Design the moving contact of a vacuum interrupter that breaks 25 kA. It meets a fixed contact 52 mm across whose middle is sunk over 16 mm. Looking at the fixed contact's face, four slots 3 mm wide run outward clockwise. Their centrelines pass through radius 14 mm at 0 degrees, 21 mm at 38 degrees and 31 mm at 72 degrees. The arc has to be driven round the rim on both faces, so the current paths must lie opposite each other.

Datum is the arcing face. The copper stem's shoulder, 24 mm across, meets the contact's back 8 mm behind it; a 16 mm pilot on the stem reaches 2.9 mm further in. A steel support ring, 24 mm bore and 46 mm outside, also lies on the back. All are brazed. A vapour shield of 68 mm bore surrounds the contacts.

It lands at about 0.7 m/s and is then pressed with 2,440 N. Yearly need: 6,000.

Breaking 25 kA in vacuum wants a metal that resists welding and erosion yet conducts well, hence copper-chromium. It comes as a sintered disc, is turned all over and then slotted.

The disc is 52 mm across and 8 mm thick, which leaves 8 mm to the shield. Edges are rounded to 2 mm, because a sharp rim would concentrate the field. The slots are cut later, and by themselves would leave sharp edges and end each petal at the rim in a sharp tip of about 32 degrees. So slot edges and tips are rounded to 0.5 mm, which takes 1.3 mm off each tip. The fixed contact's designer is asked to round its slots and tips to 0.5 mm too, so that the petals still match. A recess 16 mm wide and 1 mm deep in the face makes the arc start on a ring, not in the centre.

Four 3 mm slots cut the disc into petals that lead the current round before it reaches the arc. Seen on the face they run outward anticlockwise, so with the discs face to face the petals coincide. Each slot ends 12.5 mm from the centre, just outside the stem's shoulder, and its rounded edge runs up to the shoulder at 12 mm. The support ring backs the petals when the contacts land. A 16 mm recess in the back, 3 mm deep, centres the disc on its stem.

CAD program (OpenSCAD, mm):

```openscad
// Moving contact.

$fn = 192;

eps = 0.01;

CONTACT_D = 52;
CONTACT_T = 8;
CONTACT_R = 2;
PILOT_D = 16;
PILOT_L = 3;
SLOTS = 4;
SLOT_W = 3;
EDGE_R = 0.5; // on slot edges and petal tips
SLOT_ARC = [polar(14, 0), polar(21, 38), polar(31, 72)];

function polar(radius, angle) = radius * [cos(angle), sin(angle)];

// Centre of the circle through three points.
function arc_centre(p) =
    let (
        u = p[1] - p[0],
        v = p[2] - p[0],
        d = 2 * (u.x * v.y - u.y * v.x)
    )
    p[0] + [v.y * (u * u) - u.y * (v * v), u.x * (v * v) - v.x * (u * u)] / d;

// Points from angle a up to, but without, angle b.
function arc(centre, radius, a, b, n = 24) =
    [for (i = [0 : n - 1]) centre + polar(radius, a + (b - a) * i / n)];

function bearing(p) = atan2(p.y, p.x);

// How far an edge rounded to r stands back at a depth under its face.
function setback(r, depth) = depth < r ? r - sqrt(depth * (2 * r - depth)) : 0;

// The point near the slot's mouth that lies q from c and s from the disc's axis.
function corner(c, q, s) =
    c + polar(q, bearing(-c) + acos((c * c + q * q - s * s) / (2 * norm(c) * q)));

// A slot's outline at one height, counterclockwise. It rounds the petals' corners at the rim.
function slot_outline(p, width, rim) =
    let (
        c = arc_centre(p),
        r = norm(p[0] - c),
        a = bearing(p[0] - c),
        tip = corner(c, r + width / 2 + EDGE_R, rim - EDGE_R),
        heel = corner(c, r - width / 2 - EDGE_R, rim - EDGE_R),
        outside = CONTACT_D / 2 + 1
    )
    concat(
        arc(c, r + width / 2, a, bearing(tip - c)),
        arc(tip, EDGE_R, bearing(tip - c) + 180, bearing(tip)),
        [polar(rim, bearing(tip)), polar(outside, bearing(tip)), polar(outside, bearing(heel))],
        arc(heel, EDGE_R, bearing(heel), bearing(heel - c)),
        arc(c, r - width / 2, bearing(heel - c), a),
        arc(p[0], width / 2, a + 180, a + 360)
    );

// A slot through the disc along the arc through three points; it widens at both faces to round its edges.
module slot_arc(p, width) {
    steps = 12;
    depths = [for (i = [0 : steps]) CONTACT_R * (1 - cos(90 * i / steps))];
    levels = concat( // height, and depth under the nearer face
        [[-eps, 0]],
        [for (d = depths) [d, d]],
        [for (i = [steps : -1 : 0]) [CONTACT_T - depths[i], depths[i]]],
        [[CONTACT_T + eps, 0]]
    );
    rings = [for (l = levels)
        slot_outline(p, width + 2 * setback(EDGE_R, l[1]), CONTACT_D / 2 - setback(CONTACT_R, l[1]) + eps)];
    n = len(rings[0]);
    top = len(rings) - 1;
    polyhedron(
        points = [for (k = [0 : top]) for (q = rings[k]) [q.x, q.y, levels[k][0]]],
        faces = concat(
            [[for (i = [0 : n - 1]) i], [for (i = [n - 1 : -1 : 0]) top * n + i]],
            [for (k = [0 : top - 1]) for (i = [0 : n - 1]) let (j = (i + 1) % n)
                for (t = [[i, n + i, n + j], [i, n + j, j]]) [for (q = t) k * n + q]]
        )
    );
}

// The face is z = 0; its middle is sunk, so that the arc starts on a ring.
module contact_disc() {
    difference() {
        rotate_extrude()
            hull() {
                square([CONTACT_D / 2 - CONTACT_R, CONTACT_T]);
                for (z = [CONTACT_R, CONTACT_T - CONTACT_R])
                    translate([CONTACT_D / 2 - CONTACT_R, z])
                        circle(CONTACT_R);
            }
        translate([0, 0, -eps])
            cylinder(d = PILOT_D, h = 1 + eps);
        translate([0, 0, CONTACT_T - PILOT_L])
            cylinder(d = PILOT_D, h = PILOT_L + eps);
    }
}

// Spiral slots drive the arc round the rim.
module fixed_contact() {
    difference() {
        contact_disc();
        for (i = [0 : SLOTS - 1])
            rotate([0, 0, i * 360 / SLOTS])
                slot_arc(SLOT_ARC, SLOT_W);
    }
}

// Of the other hand, so that the petals of the two contacts lie face to face.
module moving_contact() {
    mirror([0, 1, 0])
        fixed_contact();
}

moving_contact();
```
